Inside the soft foot of a dog's artificial leg, a hard core passes the tube's load into the foam, which is moulded round it. Datum: the tube's lower end, on its axis; the floor is 51 mm below.

- Tube: carbon, 30 mm outside, 2 mm wall, pushed in by hand and removable.
- Cross bolt, side to side, 24 mm up: a 6.5 mm barrel, 45 mm long, with a 10 mm head at one end and a screw head at the other. Tightening it must not squeeze the tube.
- Foam: 76 mm long and 50 mm wide outside, its top 35 mm up. Keep the pressure on it below 0.25 MPa under the upright load.
- Loads: 430 N down the tube, 5 N m of twist, 150 N sideways at the floor.
- Damp.
- 200 a year.

A plate of 40 × 52 mm with 10 mm corners has 1,990 mm², so 430 N presses the foam with 0.22 MPa, inside the limit. It is 5 mm thick and reaches 8.5 mm past the cup before and behind; the bending there is about 2 MPa. Its edges are rounded to 2 mm so that they don't cut the foam.

The tube stands on the plate in a cup 31 mm deep, bored to 30.1 mm in a 35 mm outside. Small gussets stiffen the cup fore and aft, the way the foot rolls.

Bosses of 12 mm carry the bolt out to 45 mm, the barrel's own length. The screw seats on the barrel's end, so tightening it doesn't load the tube.

I print it in PA12, plate down, and leave the outside rough so that the foam keys into it. Only the bore is machined.

The model, in CadQuery:

```python
"""Foot keel. The foot's hard core. The tube stands on its floor; the bolt's screw seats on the barrel, and cannot crush the tube.
Here z = 0 is the ground under the foot, 51 mm below the tube's lower end."""

import cadquery as cq

LEAD_IN = 0.6
HOLE_PLAY = 0.3  # round a steel piece in a printed hole
TUBE_D = 30
TUBE_SEAT = TUBE_D + 0.1  # bored for the 30 mm pylon, which slides in by hand
FOOT_HEIGHT = 86
BOLT_Z, BOLT_POCKET = 75, 12
FOOT_BORE_DEPTH = 35
LIP_HEIGHT = 4
BARREL_D = 6.5
BARREL_LENGTH = 45
KEEL_D, KEEL_LENGTH, KEEL_WIDTH, KEEL_T, KEEL_CORNER, KEEL_EDGE = 35, 52, 40, 5, 10, 2
GUSSET_T, GUSSET_HEIGHT = 4, 22
TUBE_Z, KEEL_TOP = FOOT_HEIGHT - FOOT_BORE_DEPTH, FOOT_HEIGHT - LIP_HEIGHT


def keel_body():
    """The keel's outside: a plate that bears on the foam, a cup for the tube with a gusset before and behind, and the bolt's bosses."""
    plate = (
        cq.Workplane("XY", origin=(0, 0, TUBE_Z - KEEL_T))
        .box(KEEL_WIDTH, KEEL_LENGTH, KEEL_T, centered=(True, True, False))
        .edges("|Z")
        .fillet(KEEL_CORNER)
        .faces("|Z")
        .edges()
        .fillet(KEEL_EDGE)
    )
    toe, top = KEEL_LENGTH / 2 - 2 * KEEL_EDGE, KEEL_D / 2 - KEEL_EDGE
    gussets = (
        cq.Workplane("YZ", origin=(0, 0, TUBE_Z))
        .polyline([(-toe, 0), (toe, 0), (top, GUSSET_HEIGHT), (-top, GUSSET_HEIGHT)])
        .close()
        .extrude(GUSSET_T / 2, both=True)
    )
    cup = cq.Workplane("XY", origin=(0, 0, TUBE_Z)).circle(KEEL_D / 2).extrude(KEEL_TOP - TUBE_Z)
    bosses = (
        cq.Workplane("YZ", origin=(0, 0, BOLT_Z))
        .circle(BOLT_POCKET / 2)
        .extrude(BARREL_LENGTH / 2, both=True)
    )
    return plate.union(gussets).union(cup).union(bosses)


body = keel_body()
tube_bore = cq.Workplane("XY", origin=(0, 0, TUBE_Z)).circle(TUBE_SEAT / 2).extrude(KEEL_TOP - TUBE_Z)
barrel_hole = (
    cq.Workplane("YZ", origin=(0, 0, BOLT_Z))
    .circle((BARREL_D + HOLE_PLAY) / 2)
    .extrude(BARREL_LENGTH / 2, both=True)
)
keel = (
    body.cut(tube_bore)
    .faces(">Z")
    .edges(cq.selectors.RadiusNthSelector(0))
    .chamfer(LEAD_IN)
    .cut(barrel_hole)
)

result = keel
```
